A toy's fuel cell is a stack of three thin sheets standing in an open plastic case. This part squeezes the stack and brings in the salt water, in doses of 0.17 ml.

Heights are from the case's underside, depths forward from the stack's back:
- Stack: 16.2 mm wide, top at height 30.0, to be squeezed to 1.4 mm. The front sheet has a notch 5.6 mm wide from height 25 up, which bares the cloth.
- Case mouth: height 24.5, 16.8 mm wide inside and 19 mm outside. The side walls close in 0.6° each.
- Three case ribs, at the middle and 4.5 mm either side. Their faces are 3.3 mm deep at the mouth, and the space closes by 1.2° downward. The middle rib has a 0.22 mm bump at height 22.
- Supply tube: silicone, 4 mm outside, 2 mm bore, from above on the centre line, 2.4 mm deep.
- Surplus must run into the case in front of this part.
- Fitted and removed by a child; 60,000 a year.

The case narrows downward, so a wedge gives the squeeze without a spring or screw. The part is a flat ABS plate, 1.1 mm thick, moulded with three ribs on its front that match the case's ribs and its 1.2 degree taper. Pushed home, it is wedged along three lines, and its flat back presses on the sheets. A notch in the middle rib clicks over the case's bump, and shoulders 19 mm wide stop on the rim. The plate is 0.08 mm wider than the mouth at the top, for a light grip.

Above the rim stands a head 12 mm wide. A lip at its top reaches back over the sheets and keeps them down. The spigot on it is 2.6 mm with a 2.85 mm barb, to hold the stretched tube, and has a 0.8 mm bore.

Under the bore a chamber opens toward the sheet's notch, so each dose meets the cloth first. The chamber runs 0.6 mm below the rim and through the plate, which lets the surplus out in front.

The model, in build123d:

```python
"""Compression plate."""

from functools import cache
from math import radians, tan
from build123d import *

DRAFT = 0.6
GRIP = 0.08
BARB = 0.22
CASE_HALF = 9.5
CASE_H = 24.5
CASE_WALL = 1.1
CASE_RIBS, WEDGE_Y = (-4.5, 0, 4.5), -3.3
PLATE_CLIP_Z = 22
SHEET_TOP = 29.9
CATHODE_T = 0.4
ANODE_T = 0.5
ELECTRODE_GAP = 0.5
STACK_T = CATHODE_T + ELECTRODE_GAP + ANODE_T
INLET_Y, INLET_Z, HEAD_HALF, HEAD_DEPTH = -2.4, 31, 6, 5.1
NIPPLE_L = 5
NIPPLE_D, NIPPLE_BARB, NIPPLE_NOSE, NOSE_L, NIPPLE_BORE = 2.6, 2.85, 1.9, 1.8, 0.8  # the nose enters the slack tube


def rect(u0, u1, v0, v1, r=0):
    with BuildSketch() as sketch:
        with Locations(((u0 + u1) / 2, (v0 + v1) / 2)):
            RectangleRounded(abs(u1 - u0), abs(v1 - v0), r) if r else Rectangle(abs(u1 - u0), abs(v1 - v0))
    return sketch.sketch


def disc(u, v, d):
    with BuildSketch() as sketch:
        with Locations((u, v)):
            Circle(d / 2)
    return sketch.sketch


def outline(*corners):
    """A polygon; a third number rounds that corner."""
    turn = sum(a[0] * b[1] - b[0] * a[1] for a, b in zip(corners, corners[1:] + corners[:1]))
    with BuildSketch() as sketch:
        Polygon(*[c[:2] for c in corners[::1 if turn > 0 else -1]], align=None)
        for u, v, *radius in corners:
            if radius:
                fillet(sketch.vertices().sort_by_distance((u, v, 0))[0], radius[0])
    return sketch.sketch


def prism(sketch, axis, start, end, taper=0):
    """The sketch extruded along "x" (it shows y, z), "y" (x, z) or "z" (x, y); it narrows toward the end by the taper."""
    plane, way = {"x": (Plane.YZ, 1), "y": (Plane.XZ, -1), "z": (Plane.XY, 1)}[axis]
    base = plane.offset(way * start)
    pull = base.z_dir * (way if end > start else -way)
    with BuildPart() as body:
        extrude(base * sketch, abs(end - start), dir=pull)
        if taper:
            sides = [face for face in body.faces() if abs(face.normal_at().dot(pull)) < 0.5]
            draft(sides, Plane(base.origin, z_dir=pull), taper)
    return body.part


def turned(profile, axis="z", centre=(0, 0), arc=360):
    """A half section (radius, height) revolved about an axis through the centre, which is given as for a prism."""
    place = {"x": Pos(0, *centre) * Rot(0, 90, 0), "y": Pos(centre[0], 0, centre[1]) * Rot(-90, 0, 0), "z": Pos(*centre)}[axis]
    with BuildPart() as body:
        revolve(Plane.XZ * profile, Axis.Z, arc)
    return place * body.part


def cut(tools):
    add(tools, mode=Mode.SUBTRACT)


def nipple(axis, start, way, centre=(0, 0), length=NIPPLE_L):
    """A barbed spigot for the silicone tube 4 x 2, which stretches over it."""
    r, barb = NIPPLE_D / 2, length - NOSE_L
    profile = (0, -0.2), (r, -0.2), (r, barb), (NIPPLE_BARB / 2, barb), (NIPPLE_NOSE / 2, length), (0, length)
    return turned(outline(*[(radius, start + way * out) for radius, out in profile]), axis, centre)


def plate_clip(face, grow):
    """The bump on the case's middle rib, whose face lies at that y; grown, it is the plate's notch."""
    z = PLATE_CLIP_Z
    return outline((face - 0.3, z - 0.6 - grow), (face + BARB + grow, z - 0.2 - grow), (face + BARB + grow, z + 0.1 + grow),
                   (face - 0.3, z + 1.4 + grow))


def inlet_bore():
    return prism(disc(0, INLET_Y, NIPPLE_BORE), "z", INLET_Z + NIPPLE_L, INLET_Z - 1.3)


@cache
def make_compression_plate():
    back, half_top = -STACK_T, CASE_HALF - CASE_WALL + GRIP / 2
    half_low = half_top - (CASE_H - 2) * tan(radians(DRAFT))
    with BuildPart() as plate:
        edge = [(half_low - 0.6, 1.4), (half_low, 2), (half_top, CASE_H), (CASE_HALF, CASE_H), (CASE_HALF, CASE_H + 1.2)]
        add(prism(outline(*edge, *[(-x, z) for x, z in edge[::-1]]), "y", back, back - CASE_WALL))
        toe = WEDGE_Y + (CASE_H - 3) * tan(radians(2 * DRAFT))
        wedge = outline((back, 1.6), (back - 1.4, 1.6), (toe, 3), (WEDGE_Y, CASE_H + 0.2), (back, CASE_H + 0.2))
        add([prism(wedge, "x", x - 0.55, x + 0.55) for x in CASE_RIBS])
        rib = WEDGE_Y + (CASE_H - PLATE_CLIP_Z) * tan(radians(2 * DRAFT))
        cut(prism(plate_clip(rib, 0.03), "x", -1, 1))
        # the head, with a lip that keeps the sheets down
        add(prism(rect(-HEAD_HALF, HEAD_HALF, CASE_H + 0.1, INLET_Z, 1), "y", back, -HEAD_DEPTH, DRAFT))
        add(prism(rect(1 - HEAD_HALF, HEAD_HALF - 1, SHEET_TOP + 0.15, INLET_Z), "y", back, 0))
        add(nipple("z", INLET_Z, 1, (0, INLET_Y)))
        # the drop wets the fabric through the anode's notch, and the rest runs down into the case
        half = CASE_RIBS[-1] - 0.6
        cut(prism(rect(-half, half, CASE_H - 0.6, INLET_Z - 1.2, 0.4), "y", back, 1.2 - HEAD_DEPTH, DRAFT))
        cut(inlet_bore())
    return plate.part


result = make_compression_plate()
```
